The large wheel of an open step-up drive: it must turn a small pinion five times for each of its own turns, where everyone can watch.

The pinion has 8 teeth, module 1, 20°, with a profile shift of +0.3. Its outside is 10.4, its root 6 and its face 4 wide. Its axis is parallel, 24 mm away. Take the middle of the pinion's face as height zero.

The wheel sits on an upright 4.8 mm cross axle, arms 1.8 thick, that ends at +3.9. A spacer, 6 across, supports it at −3.9. Over the pinion's axis another part, 6.8 across, begins at +4.0. Brick studs below end at −8.5.

Torque peaks at 0.026 N m when the pinion is held still; otherwise the wheel turns at about 132 rpm, either way round. Users like to plug 4.8 mm pins and further cross axles into wheels, on the 8 mm grid. One wheel a year; indoors, lightly greased.

Five times eight gives 40 teeth, and at module 1 the centres come to 24. The pinion's shift of +0.3 asks for −0.3 here. With a tip circle of 41.5 and a root circle of 37.1, both root clearances are 0.25 mm.

The peak tooth force is only 26 / 20 = 1.3 N, so the wheel can be light. The toothed rim is 3.7 wide, on a web of 1.8 with two crossed ribs. Only the middle is 7.8 thick, which fills the axle from the spacer to its end and keeps the wheel from wobbling.

That thick middle also takes the users' parts: twelve 4.9 mm pin holes, and four more cross holes 8 mm from the centre. Slits through the cross holes let them spring. The centre hole grips the arms' tips by 0.06 and has lead-ins at both ends.

PA12 powder suits greased teeth. The axis is upright in the printer, so that the teeth bend along the layers.

The part in FreeCAD (millimetres):

```python
"""Spur wheel."""

import math
import FreeCAD as App
import Part
from FreeCAD import Vector

PITCH = 8
PLAY = 0.2  # a brick is this much shorter than its pitches
GRIP = 0.06  # interference of a printed cross hole on the tips of the arms; its shape carries the torque
FLANK_PLAY = 0.1  # of the arms in a cross hole
HOLE_D = 4.9  # drilled to size where an axle runs
CBORE_D = 6.2
AXLE_D = 4.8
ARM = 1.8
ARM_ROOT = 0.3
CROSS_D = AXLE_D - GRIP
LEAD_IN = 0.3
HUB_L = PITCH - PLAY
MODULE = 1
PRESSURE = 20
THINNING = 0.1  # off each tooth, for backlash
SHIFT = 0.3  # plus on the pinion, minus on the wheel
WHEEL_TEETH = 40
WHEEL_TIP_D = 41.5
WHEEL_ROOT_D = 37.1
WHEEL_FACE = 3.7
WHEEL_RIM_D = 35
WHEEL_WEB = 1.8
WHEEL_RIB = 1.2
WHEEL_RIB_H = 3
WHEEL_BOSS_D = 6.7
WHEEL_FLAT = 11.8  # centre to the flats between the bosses
WHEEL_STEP = 0.5
WHEEL_STEP_D = 10.4
SLIT_W = 0.8
SLIT_L = 12.4
HUB_SLIT_L = 8.6
Z = Vector(0, 0, 1)


def polar(radius, angle):
    return Vector(radius * math.cos(angle), radius * math.sin(angle), 0)


def cross(diameter, arm, depth):
    bar = Part.makeBox(2 * diameter, arm, depth, Vector(-diameter, -arm / 2, 0))
    upright = Part.makeBox(arm, 2 * diameter, depth, Vector(-arm / 2, -diameter, 0))
    arms = bar.fuse(upright).removeSplitter()
    roots = [
        e for e in arms.Edges
        if abs(e.CenterOfMass.z - depth / 2) < 1e-6 and math.hypot(e.CenterOfMass.x, e.CenterOfMass.y) < arm
    ]
    return arms.makeFillet(ARM_ROOT, roots).common(Part.makeCylinder(diameter / 2, depth))


def cross_hole(depth, through=True, grip=GRIP):
    """The room of a gripping cross hole from z = 0 up, with a lead-in on its four inner corners."""
    corner = ARM / math.sqrt(2)
    room = cross(AXLE_D - grip, ARM + FLANK_PLAY, depth)
    room = room.fuse(Part.makeCone(corner + 2 * LEAD_IN, corner - LEAD_IN, 3 * LEAD_IN))
    if through:
        top = Vector(0, 0, depth - 3 * LEAD_IN)
        room = room.fuse(Part.makeCone(corner - LEAD_IN, corner + 2 * LEAD_IN, 3 * LEAD_IN, top))
    return room.removeSplitter()


def slot(length, width, depth):
    """A slot along y from z = 0 up."""
    r, s = width / 2, (length - width) / 2
    outline = [
        Part.LineSegment(Vector(r, -s, 0), Vector(r, s, 0)),
        Part.Arc(Vector(r, s, 0), Vector(0, s + r, 0), Vector(-r, s, 0)),
        Part.LineSegment(Vector(-r, s, 0), Vector(-r, -s, 0)),
        Part.Arc(Vector(-r, -s, 0), Vector(0, -s - r, 0), Vector(r, -s, 0)),
    ]
    return Part.Face(Part.Wire([c.toShape() for c in outline])).extrude(Vector(0, 0, depth))


def flank(teeth, shift, root, tip):
    """Radius and half angle of an involute tooth, from its base or root circle to its tip."""
    pressure = math.radians(PRESSURE)
    base = MODULE * teeth / 2 * math.cos(pressure)
    involute = lambda angle: math.tan(angle) - angle
    half = (math.pi / 2 + 2 * shift * math.tan(pressure) - THINNING / MODULE) / teeth + involute(pressure)
    start = max(base, root)
    radii = [start + (tip - start) * (step / 4) ** 1.5 for step in range(5)]
    return [(radius, half - involute(math.acos(min(base / radius, 1)))) for radius in radii]


def toothed(teeth, points, root):
    """A ring of teeth on its root circle; points is one flank as radius and half angle."""
    step, foot = 2 * math.pi / teeth, points[0][1]
    curves = []
    for middle in (step * tooth for tooth in range(teeth)):
        up = [polar(radius, middle - angle) for radius, angle in points]
        down = [polar(radius, middle + angle) for radius, angle in reversed(points)]
        rising = Part.BSplineCurve()
        rising.interpolate(up)
        falling = Part.BSplineCurve()
        falling.interpolate(down)
        tooth = [rising, Part.Arc(up[-1], polar(points[-1][0], middle), down[0]), falling]
        if points[0][0] > root:  # radial below the base circle
            rise = Part.LineSegment(polar(root, middle - foot), up[0])
            fall = Part.LineSegment(down[-1], polar(root, middle + foot))
            tooth = [rise] + tooth + [fall]
        gap = Part.Arc(polar(root, middle + foot), polar(root, middle + step / 2), polar(root, middle + step - foot))
        curves += tooth + [gap]
    return Part.Face(Part.Wire([c.toShape() for c in curves]))


def spur(teeth, shift, root_d, tip_d):
    return toothed(teeth, flank(teeth, shift, root_d / 2, tip_d / 2), root_d / 2)


holes = [(x * PITCH / 2, y * PITCH / 2) for x in (-3, -1, 1, 3) for y in (-3, -1, 1, 3) if abs(x * y) < 9]
bottom = -HUB_L / 2

wheel = Part.makeCylinder(WHEEL_RIM_D / 2 + 0.5, WHEEL_WEB, Vector(0, 0, -WHEEL_WEB / 2))
rib_l = WHEEL_RIM_D + 0.5  # ends inside the rim
rib = Part.makeBox(rib_l, WHEEL_RIB, WHEEL_RIB_H, Vector(-rib_l / 2, -WHEEL_RIB / 2, -WHEEL_RIB_H / 2))
ribs = [rib.rotated(Vector(0, 0, 0), Z, angle) for angle in (45, 135)]

# raised middle with the bosses of the pin holes
a = 2.7 * PITCH / 2
b = WHEEL_FLAT * math.sqrt(2) - a
corners = [(a, b), (b, a), (-b, a), (-a, b), (-a, -b), (-b, -a), (b, -a), (a, -b), (a, b)]
middle = Part.Face(Part.makePolygon([Vector(x, y, bottom) for x, y in corners])).extrude(Vector(0, 0, HUB_L))
bosses = [Part.makeCylinder(WHEEL_BOSS_D / 2, HUB_L, Vector(x, y, bottom)) for x, y in holes]
middle = middle.fuse(bosses).removeSplitter()
wheel = wheel.fuse(ribs + [middle]).removeSplitter()

# steps round the hub
steps = []
for z in (bottom, HUB_L / 2 - WHEEL_STEP):
    hub = Part.makeCylinder(WHEEL_STEP_D / 2, WHEEL_STEP, Vector(0, 0, z))
    for x in (-PITCH / 2, PITCH / 2):
        for y in (-PITCH / 2, PITCH / 2):
            steps.append(hub.common(Part.makeCylinder(CBORE_D / 2, WHEEL_STEP, Vector(x, y, z))))
wheel = wheel.cut(steps)

wheel = wheel.cut([Part.makeCylinder(HOLE_D / 2, HUB_L, Vector(x, y, bottom)) for x, y in holes])

# slits let the cross holes spring
slit = slot(SLIT_L, SLIT_W, HUB_L).fuse(cross(CROSS_D, ARM + FLANK_PLAY, HUB_L)).removeSplitter()
slit.translate(Vector(PITCH, 0, bottom))
wheel = wheel.cut([slit.rotated(Vector(0, 0, 0), Z, angle) for angle in (0, 90, 180, 270)])
wheel = wheel.cut(slot(HUB_SLIT_L, SLIT_W, HUB_L).translated(Vector(0, 0, bottom)))
wheel = wheel.cut(cross_hole(HUB_L).translated(Vector(0, 0, bottom)))

# toothed rim
rim = spur(WHEEL_TEETH, -SHIFT, WHEEL_ROOT_D, WHEEL_TIP_D).extrude(Vector(0, 0, WHEEL_FACE))
rim = rim.cut(Part.makeCylinder(WHEEL_RIM_D / 2, WHEEL_FACE))
rim.translate(Vector(0, 0, -WHEEL_FACE / 2))

result = wheel.fuse(rim).removeSplitter()
Part.show(result)
```
